The rear half of a round robot's lower cover, 1,000 a year, keeps knocks and drips off the electronics. Datum: the robot's axis at floor level, with −y pointing out of this half. It meets the front half at y = 0, with the same outside: radius 259, from 36 to 261 mm high. It screws to M4 nuts on faces at y = −98, x = ±222, z = 130 and 225. A deck of 242 radius, its top at 257, lies under its upper edge, and a lidar looks out at 286. At z = 216 a round camera bezel of 50 mm sits in each seam. A light strip 10 high and 2 thick runs round it at z = 90 to 100, with a socket of 7.9 × 5.6 behind it at x = 100. Dealers need an opening of about 170 × 80 at z = 175, under a curved cover held by four M3 screws at 102 mm of arc to each side and 42 mm up and down.

Grooves, screw seats and a turned-in edge on one skin point to injection moulding, in ABS 3 mm thick. Everything that is moulded is shaped to be drawn along y. The screw wells face that way too, so they need no slides, and their heads disappear some 32 mm deep.

At the light strip the wall steps inward by 2 mm and stays 3 mm thick, so the groove doesn't weaken it. The upper edge turns in to a radius of 228, over the deck's rim, and climbs 3 mm on the way, so drips run outward. It ends at 264, clear of the lidar's view.

The service opening is 176 × 84 with 8 mm corners. Pads behind the cover's screws thicken the wall to 4.5 mm for 4 mm brass inserts. Their holes point to the axis, 23 degrees off the direction of draw, so they are drilled afterwards. The pads' sides toward the opening don't point to the axis: they would lean 21 degrees against the draw and hook 0.5 mm behind the core. They run along y instead, with 1 degree of draft that narrows the pads inward. The edge stops 0.3 mm short of the seam, to take up the moulding's scatter.

CAD program (CadQuery, mm):

```python
"""Rear shell. Drawn toward -y like the front one, and fitted turned round."""

from math import degrees
import cadquery as cq

WALL = 3
DRAFT = 1
CLEAR = {3: 3.4, 4: 4.5, 5: 5.5, 6: 6.6}


def four(x, y):
    return [(x, y), (-x, y), (-x, -y), (x, -y)]


BODY_R = 259
BUMPER_R = 265
SHELL_Z, RIM_R, SEAM_GAP = (36, 261), 228, 0.6
BAND_H, BAND_T, BAND_Z = 10, 2, (90, 356)
CAMERA_Z = 216
BEZEL_D = 50
WELL_D, WELL_BOSS_D = 8.5, 13
WELL_X, WELL_Y, WELL_Z = 222, 98, (130, 225)
HATCH_W = 220
HATCH_H = 100
HATCH_Z = 175
HATCH_EDGE = 8
HATCH_SCREWS = [(degrees(u / BODY_R), HATCH_Z + v) for u, v in four(HATCH_W / 2 - HATCH_EDGE, HATCH_H / 2 - HATCH_EDGE)]
RING_Z = 307
BAND_SOCKET = (100, 229, BAND_Z[0] + BAND_H / 2)
SOCKET_HOLE = (9, 6)


def rect(w, h, r):
    return cq.Sketch().rect(w, h).vertices().fillet(r)


def shell_half(wells):
    """Half of the lower shell, toward -y, with the light band's groove and screw wells at (x, depth of the seat, z)."""
    (low, top), band, inner = SHELL_Z, BAND_Z[0], BODY_R - WALL
    points = [(BODY_R, low), (BODY_R, band - 0.4), (BODY_R - BAND_T, band - 0.1), (BODY_R - BAND_T, band + BAND_H + 0.1), (BODY_R, band + BAND_H + 0.4),
              (BODY_R, top), (RIM_R, top + 3), (RIM_R, top + 3 - WALL), (inner, top + 0.3 - WALL), (inner, band + BAND_H + 4),
              (inner - BAND_T, band + BAND_H + 1), (inner - BAND_T, band - 1), (inner, band - 4), (inner, low)]
    profile = cq.Sketch().polygon([*points, points[0]])
    for k, r in [(5, 7), (8, 4)]:
        profile = profile.reset().vertices(cq.selectors.NearestToPointSelector((*points[k], 0))).fillet(r)
    part = (
        cq.Workplane("XZ")
        .placeSketch(profile.reset())
        .revolve(180, (0, 0, 0), (0, 1, 0))
        .rotate((0, 0, 0), (0, 0, 1), 180)
    )

    inside = cq.Workplane("XY", origin=(0, 0, low)).circle(BODY_R - WALL / 2).extrude(top - low)
    for x, y, z in wells:
        boss = cq.Workplane("XZ", origin=(x, -y, z)).circle(WELL_BOSS_D / 2).extrude(45, taper=-DRAFT)
        part = part.union(boss.intersect(inside))

    seam = cq.Workplane("XY").rect(3 * BODY_R, SEAM_GAP).extrude(RING_Z)
    bezel = cq.Workplane("YZ", origin=(0, 0, CAMERA_Z)).circle((BEZEL_D + 0.6) / 2).extrude(BUMPER_R, both=True)
    socket = (
        cq.Workplane("XZ", origin=(BAND_SOCKET[0], -215, BAND_SOCKET[2]))
        .placeSketch(rect(*SOCKET_HOLE, 1))
        .extrude(BUMPER_R - 215, taper=-0.6)
    )
    part = part.cut(seam).cut(bezel).cut(socket)

    for x, y, z in wells:
        well = cq.Workplane("XZ", origin=(x, -(y + WALL), z)).circle(WELL_D / 2).extrude(50 - WALL, taper=-DRAFT)
        hole = cq.Workplane("XZ", origin=(x, -(y - 1), z)).circle(CLEAR[4] / 2).extrude(WALL + 2)
        part = part.cut(well).cut(hole)
    return part


PILLAR_WELLS = [(s * WELL_X, WELL_Y, z) for s in (1, -1) for z in WELL_Z]

part = shell_half(PILLAR_WELLS)

opening = (
    cq.Workplane("XZ", origin=(0, -RIM_R, HATCH_Z))
    .rect(HATCH_W - 34, HATCH_H + 10)
    .extrude(BODY_R - RIM_R, taper=DRAFT)
)
for angle, z in HATCH_SCREWS:  # pads for the service cover's inserts
    pad = (
        cq.Workplane("XZ")
        .polyline([(BODY_R - 2, z - 8), (BODY_R - 2, z + 8), (BODY_R - 4.5, z + 5), (BODY_R - 4.5, z - 5)])
        .close()
        .revolve(3, (0, 0, 0), (0, 1, 0))
        .rotate((0, 0, 0), (0, 0, 1), 268.5 + angle)
    )
    part = part.union(pad.cut(opening))  # their sides toward the opening run along the draw

part = part.cut(
    cq.Workplane("XZ", origin=(0, -RIM_R, HATCH_Z))
    .placeSketch(rect(HATCH_W - 44, HATCH_H - 16, 8))
    .extrude(BUMPER_R - RIM_R)
)
for angle, z in HATCH_SCREWS:
    part = part.cut(
        cq.Workplane("XZ", origin=(0, -(BODY_R - 6), z))
        .circle(4 / 2)
        .extrude(BUMPER_R - BODY_R + 6)
        .rotate((0, 0, 0), (0, 0, 1), angle)
    )

result = part
```
